Under each front motor of a spraying drone, a cover closes the pod over clamp, plugs and wiring.

Datum: rotor axis and arm-tube centre line; x outward, z up.
- Motor mount: rim at z = 1, 162 mm round, with a neck 100 mm wide to x = -148. Four M4 threads at (±40, ±40), their faces at z = 8.
- The 40 mm arm tube leaves through the neck's end.
- Parts inside reach down to z = -23.5.
- Rain that gets in must drain, also from the neck.
- The same tool should serve the rear pods. There a 0.7 kg sprayer hangs below by three screws at radius 35 (90, 180, 270 degrees) and two at (45, ±23). It sees 3 g landings.
- Crop chemicals, sun, hosing.
- 4,000 a year, plus 4,000 rear covers.

One mould for 8,000 covers a year is the main saving, so the front cover already has the five bosses that the sprayer needs. Their pilots are blind and leave a 2 mm skin outside; only rear covers are drilled through. At 3 g the sprayer pulls with about 21 N, and 2 mm ribs tie three of its bosses to nearby screw posts.

Glass-filled nylon, PA6-GF30, is stiff enough at a 2.5 mm wall. The bowl follows the mount's outline and its underside is at z = -28, but at z = -27 under the neck. The lowest part inside, the clamp, sits in the neck and has 1 mm below it.

The neck's lower walls slope inward by 2 mm in 10. They pass the lower edges of the plugs at 0.8 mm, and of the clamp at the neck's end at 1.3 mm. A slope of 3 mm in 10 would leave only 0.3 mm at both. The 4.5 mm holes for the M4 screws alone let the cover shift by 0.25 mm, so a moulding slightly off size would then press on a plug.

The mount's threads are high up, so four hollow posts rise to z = 8 and take the screw heads inside them. Short M4 screws then do, and the underside stays flat.

The neck's end has a 41 mm opening, half a millimetre clear of the tube all round. Four drain holes sit in the floor, two along the arm and one at either side, so each low place can empty.

The model, in CadQuery:

```python
"""Front pod cover."""

import math
import cadquery as cq

DRAFT = 1.5  # mouldings and die castings
WALL = 2.5  # moulded covers
TUBE_D = 40
POD_R = 81
POD_RIM = 1
POD_BOTTOM = -28
NECK_END = -148
NECK_W = 100
POD_SCREWS = [(x, y) for x in (-40, 40) for y in (-40, 40)]
POD_BOSS_Z = 8
STEM_EAR_R = 35
VALVE_X, VALVE_EAR = 45, 23


def tan(degrees):
    return math.tan(math.radians(degrees))


def polar(r, degrees):
    return r * math.cos(math.radians(degrees)), r * math.sin(math.radians(degrees))


def rounded(before, corner, after, r):
    """The start, middle and end of the arc that rounds a corner between two points."""
    corner = cq.Vector(*corner)
    back, ahead = (cq.Vector(*before) - corner).normalized(), (cq.Vector(*after) - corner).normalized()
    half = back.getAngle(ahead) / 2
    reach = r / math.tan(half)
    middle = corner + (back + ahead).normalized() * (r / math.sin(half) - r)
    return [(p.x, p.y) for p in (corner + back * reach, middle, corner + ahead * reach)]


def boss(places, d, z0, z1, draft=DRAFT):
    """Diameter d at z0, narrowing toward z1, at each of the places."""
    end_r = d / 2 - tan(draft) * abs(z1 - z0)
    post = (
        cq.Workplane("XZ")
        .polyline([(0, z0), (d / 2, z0), (end_r, z1), (0, z1)])
        .close()
        .revolve(360, (0, 0), (0, 1))
        .val()
    )
    return cq.Workplane("XY").pushPoints(places).eachpoint(lambda loc: post.moved(loc))


def rib(a, b, t, z0, z1, draft=0.8):
    """A rib from a to b, t thick at its root z0."""
    root = cq.Plane(
        origin=((a[0] + b[0]) / 2, (a[1] + b[1]) / 2, z0),
        xDir=(b[0] - a[0], b[1] - a[1], 0),
        normal=(0, 0, 1),
    )
    return cq.Workplane(root).rect(math.dist(a, b), t).extrude(z1 - z0, taper=draft)


CLEAR = {3: 3.4, 4: 4.5, 5: 5.5, 6: 6.6, 8: 9}

STEM_SCREWS = [polar(STEM_EAR_R, a) for a in (90, 180, 270)]
VALVE_SCREWS = [(VALVE_X, -VALVE_EAR), (VALVE_X, VALVE_EAR)]
POD_DRAINS = [(-135, 0), (-62, 0), (0, -56), (0, 56)]


def neck_section(z, inset, r=9):
    """The neck's rounded outline at z, moved inward by inset."""
    return (
        cq.Workplane("XY", origin=((NECK_END - 30) / 2, 0, z))
        .rect(-30 - NECK_END - 2 * r, NECK_W - 2 * r)
        .offset2D(r - inset)
        .val()
    )


def pod_bowl(inset=0):
    top, floor = POD_RIM + bool(inset), POD_BOTTOM + inset
    rim, side, foot = (POD_R - inset, top), (POD_R - 0.5 - inset, -8), (70 - inset * 0.6, floor)
    side_start, side_middle, side_end = rounded(rim, side, foot, 12 - inset)
    foot_start, foot_middle, foot_end = rounded(side, foot, (0, floor), 8 - inset)
    bowl = (
        cq.Workplane("XZ")
        .moveTo(0, top)
        .lineTo(*rim)
        .lineTo(*side_start)
        .threePointArc(side_middle, side_end)
        .lineTo(*foot_start)
        .threePointArc(foot_middle, foot_end)
        .lineTo(0, floor)
        .close()
        .revolve(360, (0, 0), (0, 1))
    )
    neck = cq.Solid.makeLoft(
        [
            neck_section(top, inset),
            neck_section(-14, inset + 0.4),
            neck_section(floor + 1, inset + 0.4 + (13 - inset) * 0.2),  # a steeper slope would near the plugs and the clamp
        ],
        True,
    )
    return bowl.union(cq.Workplane(obj=neck))


def tube_notch():
    end = cq.Workplane("YZ", origin=(NECK_END - 1, 0, 0))
    half = 20.4 + tan(3) * 3.5
    mouth = end.polyline([(-20.4, -1.5), (20.4, -1.5), (half, 2), (-half, 2)]).close().extrude(9)
    return end.circle((TUBE_D + 1) / 2).extrude(9).union(mouth)


cover = pod_bowl().cut(pod_bowl(WALL)).cut(tube_notch())

cover = cover.union(boss(STEM_SCREWS + VALVE_SCREWS, 7, POD_BOTTOM + 1, POD_BOTTOM + 11))
for a in STEM_SCREWS:
    for b in POD_SCREWS:
        if math.dist(a, b) < 45:
            cover = cover.union(rib(a, b, 2, POD_BOTTOM + 1, POD_BOTTOM + 10.5))
cover = cover.cut(boss(POD_DRAINS, 4, POD_BOTTOM - 1, POD_BOTTOM + WALL + 1.5, -1.5))

# hollow posts, open at the bottom, that end at POD_BOSS_Z
grow = 2 * tan(1) * (POD_BOSS_Z - POD_BOTTOM)
cover = (
    cover.union(boss(POD_SCREWS, 14 + grow, POD_BOTTOM + 1, POD_BOSS_Z, 1))
    .cut(boss(POD_SCREWS, 10 + grow, POD_BOTTOM - 1, POD_BOSS_Z - 3, 1))
    .cut(boss(POD_SCREWS, CLEAR[4], POD_BOSS_Z - 4, POD_BOSS_Z + 1, 0))
)

cover = cover.cut(boss(STEM_SCREWS + VALVE_SCREWS, 2.4, POD_BOTTOM + 12, POD_BOTTOM + 2, 0.6))

result = cover
```
